We need the moving half of the joint that lets a drone's arm fold through 126°. Work from the arm axis at the mating face: x outward, z along the pivot, y toward it.

A 32 mm carbon tube starts at x 8 and is bonded in, with two 3.2 mm rivets from the +y side at x 16 and 28. The fixed half has a 43 mm round face and a fork open from z -9.5 to 9.5, with its floor at y 18.2. A 1.5 mm washer lies on the lower ear. The pivot pin is 8 mm, at y 28. Your part must also stop the fold, against the fork's floor.

Opposite the pivot, a cam over a flat at y -19 pulls on a 4 mm hard pin at x 4.5, which stands out 4 mm. The pull is about 750 N, and any play at the pivot should be taken up by it.

Leads and a hose need a 21.5 mm passage. Peak thrust is 147 N at 395 mm, which loads pivot and latch with about 1.4 kN each. Build rate: 400 a year, used outdoors in chemical mist.

A single tongue, 16 mm wide, runs in the fork on its washer, with 1.5 mm free above. Its foot is 9 mm long, so 1.4 kN at the pivot gives 1,400 x 9.8 / (16 x 9² / 6) = 64 MPa before notch effects. Milled 7075-T6 carries that comfortably, and hard anodising protects the rubbing faces.

The tongue's end has a heel that lands on the fork's floor at 126°, so the fold needs no separate stop.

To take up play, I relieve the mating face by 0.15 mm on the latch's half. The joint then bears from the middle toward the pivot. The latch pulls about 21 mm from the middle and the pivot sits 28 mm from it, so 750 N at the latch draws the pivot tight with about 750 x 21 / 28 = 560 N.

The latch pin sits 8 mm deep in a 4.03 mm hole, for retaining compound. The 36 mm sleeve holds 33 mm of tube, with rivet holes through one side, and a 22 mm way passes the leads.

CAD program (OpenSCAD, mm):

```openscad
// Arm socket.

$fn = 180;

FOLD = 126;
TUBE_D = 32;
BOND = 0.3;
RIVET_HOLE_D = 3.3;
RIVETS = [16, 28];
SLEEVE_D = 36;
COLLAR_D = 43;
FLARE = 3;
CHEEK_BLEND = 6.5;
SOCKET_L = 41;
SOCKET_FLOOR = 8;
WAY_D = 22;
COLLAR_L = 9;
PIVOT_D = 8;
PIVOT_Y = 28;
EAR_R = 7.5;
EAR_SPAN = 34;
TONGUE_W = 16;
EAR_BACK = 22;
EAR_BLEND = 2.2;
FORK_BLEND = 1.5;
FACE_RELIEF = 0.15;
RELIEF_Y = 18.2;
HEEL = 7;
CAM_FLAT = 19;
LATCH_PIN_X = 4.5;
LATCH_PIN_D = 4;
LATCH_PIN_SEAT = LATCH_PIN_D + 0.03;  // for retaining compound

eps = 0.01;
lap = 1;  // overlap of joined bodies

// The profile of (radius, height) revolved about the x axis.
module turned(profile) {
    rotate([0, 90, 0]) rotate_extrude() polygon(profile);
}

module collar() {
    rotate([90, 0, 90]) linear_extrude(COLLAR_L)
        offset(r = -CHEEK_BLEND) offset(delta = CHEEK_BLEND) {
            circle(d = COLLAR_D);
            translate([0, -EAR_SPAN / 2]) square([RELIEF_Y + eps, EAR_SPAN]);
        }
}

module sleeve() {
    turned(concat(
        [[0, COLLAR_L - lap], [SLEEVE_D / 2 + FLARE, COLLAR_L - lap]],
        [for (a = [0 : 3 : 90])
            [SLEEVE_D / 2 + FLARE - FLARE * sin(a), COLLAR_L + FLARE - FLARE * cos(a)]],
        [[SLEEVE_D / 2, SOCKET_L], [0, SOCKET_L]]
    ));
}

module bore() {
    r = (TUBE_D + BOND) / 2;
    turned([
        [0, -eps], [WAY_D / 2 + 1, -eps], [WAY_D / 2 + 1, 0], [WAY_D / 2, 1],
        [WAY_D / 2, SOCKET_FLOOR], [r, SOCKET_FLOOR],
        [r, SOCKET_L - 0.5], [r + 0.5, SOCKET_L],
        [r + 0.5, SOCKET_L + eps], [0, SOCKET_L + eps]
    ]);
}

// The eye, drawn out to a point given from the pivot.
module tangents(at) {
    translate([0, PIVOT_Y]) hull() {
        circle(EAR_R);
        polygon([[0, 0], at, [0, 1]]);
    }
}

// The eye, on a neck as long as the collar, which blends into the mating face.
// Its heel lands on the floor of the root's fork when the arm is folded.
module tongue() {
    drop = PIVOT_Y - RELIEF_Y;
    offset(r = -EAR_BLEND) offset(delta = EAR_BLEND) {
        polygon([[0, RELIEF_Y - lap], [COLLAR_L, RELIEF_Y - lap], [COLLAR_L, EAR_BACK], [0, PIVOT_Y]]);
        tangents([COLLAR_L, EAR_BACK - PIVOT_Y]);
    }
    tangents([-HEEL * cos(FOLD) - drop * sin(FOLD), HEEL * sin(FOLD) - drop * cos(FOLD)]);
}

// Takes the knuckle away on both sides of the tongue, and leaves a fillet at the foot of what stands.
module clear_knuckle() {
    for (side = [0, 1]) mirror([0, 0, side])
        rotate([90, 0, 90]) linear_extrude(2 * SOCKET_L, center = true)
            offset(r = FORK_BLEND) offset(delta = -FORK_BLEND)
                translate([RELIEF_Y, TONGUE_W / 2])
                    square([COLLAR_D - RELIEF_Y, COLLAR_D - TONGUE_W / 2]);
}

// Its face is relieved on the latch's side. The joint bears in the middle,
// so that the latch's pull takes up the pivot's play too.
module arm_socket() {
    difference() {
        union() {
            collar();
            linear_extrude(EAR_SPAN, center = true) tongue();
            sleeve();
        }
        bore();
        translate([-SOCKET_L, -COLLAR_D, -COLLAR_D])
            cube([3 * SOCKET_L, COLLAR_D - CAM_FLAT, 2 * COLLAR_D]);
        translate([0, PIVOT_Y, 0]) cylinder(d = PIVOT_D, h = 2 * EAR_SPAN, center = true);
        clear_knuckle();
        translate([-lap, -COLLAR_D, -COLLAR_D])
            cube([lap + FACE_RELIEF, COLLAR_D, 2 * COLLAR_D]);
        translate([LATCH_PIN_X, 0, 0]) rotate([90, 0, 0]) cylinder(d = LATCH_PIN_SEAT, h = COLLAR_D);
        for (x = RIVETS)
            translate([x, 0, 0]) rotate([-90, 0, 0]) cylinder(d = RIVET_HOLE_D, h = COLLAR_D);
    }
}

arm_socket();
```
